- Stops rain from running in between a charging plug's nose and its handle.
- Datum: the plug's axis, with y towards the key flat.
- It lies between two parallel faces that stand 0.8 mm apart once the handle is closed.
- Front face: a collar on the nose, Ø56.8 mm, flat at y = 21.4 mm.
- Rear face: the handle's end, Ø56.2 mm, flat at y = 21.5 mm, with an opening of Ø46.9 mm. The seal must not show outside the handle.
- Through it passes the nose's neck: Ø46.7 mm, flat at y = 16.3 mm that falls 1° to either side, corners R6.
- It is slipped over the neck from behind, past a flange of Ø49.3 mm.
- Outdoors, −10 to 40 °C, sunlight; no movement once closed.
- 2,000 a year.

Two flat faces at a fixed distance need only a flat ring, so the seal is die-cut from sheet and has no mould of its own. EPDM stands weather and sunlight, and it stretches over the flange, which is 2.6 mm wider than the neck.

The sheet is 1 mm thick. In the 0.8 mm gap it is squeezed by 20%, and the faces' fixed distance keeps it from being crushed further.

The inside follows the neck exactly, flat included, so the ring centres itself and cannot turn. The outside is 53.3 mm across with its flat at 19.6 mm. That leaves a sealing band 3.3 mm wide and, until the handle is closed, keeps the edge about 1.5 mm inside the handle's outline on the round side.

The edge needs that room. Solid rubber keeps its volume and the neck bars its way inwards, so at 0.8 mm thick the ring spreads to √(46.7² + (53.3² − 46.7²) / 0.8) = 54.8 mm across. Its flat moves out to 16.3 + 3.3 / 0.8 = 20.4 mm. The closed ring thus stays inside the handle on every side. A ring 55.3 mm across with its flat at 20.6 mm would spread to 57.2 mm, about half a millimetre past the handle's edge on the round side, and its flat to 21.7 mm, 0.2 mm past the handle's.

The model, in FreeCAD:

```python
"""Carrier seal. The key flat lies towards x here, where the brief has y; z runs along the plug's axis."""

import math

import FreeCAD as App
import Part
from FreeCAD import Vector

FLAT_SEAL_T = 1
NOSE_D = 50.7
NOSE_FLAT = 18.3
NECK = -2


def keyed(out, lean=0):
    """The nose's outline, grown by out; lean drafts the flat to both sides."""
    radius = NOSE_D / 2 + out
    flat = NOSE_FLAT + out
    corner = 8 + out
    a = math.radians(lean)
    normal = Vector(math.cos(a), math.sin(a), 0)
    along = Vector(-math.sin(a), math.cos(a), 0)

    # corner fillet, tangent to the flat and to the circle
    reach = radius - corner
    inset = flat - corner
    centre = normal * inset + along * math.sqrt(reach**2 - inset**2)
    outward = centre * (1 / reach)
    middle = (normal + outward).normalize()
    on_flat = centre + normal * corner
    on_fillet = centre + middle * corner
    on_circle = outward * radius

    def below(p):
        return Vector(p.x, -p.y, 0)

    tip = Vector(flat / math.cos(a), 0, 0)
    edges = [
        Part.LineSegment(tip, on_flat).toShape(),
        Part.Arc(on_flat, on_fillet, on_circle).toShape(),
        Part.Arc(on_circle, Vector(-radius, 0, 0), below(on_circle)).toShape(),
        Part.Arc(below(on_circle), below(on_fillet), below(on_flat)).toShape(),
        Part.LineSegment(below(on_flat), tip).toShape(),
    ]
    return Part.Face(Part.Wire(edges))


up = Vector(0, 0, FLAT_SEAL_T)
# the outside leaves room for the squeezed ring to spread within the handle's outline
seal = keyed(1.3).extrude(up).cut(keyed(NECK, 1).extrude(up)).removeSplitter()

result = seal
Part.show(result)
```
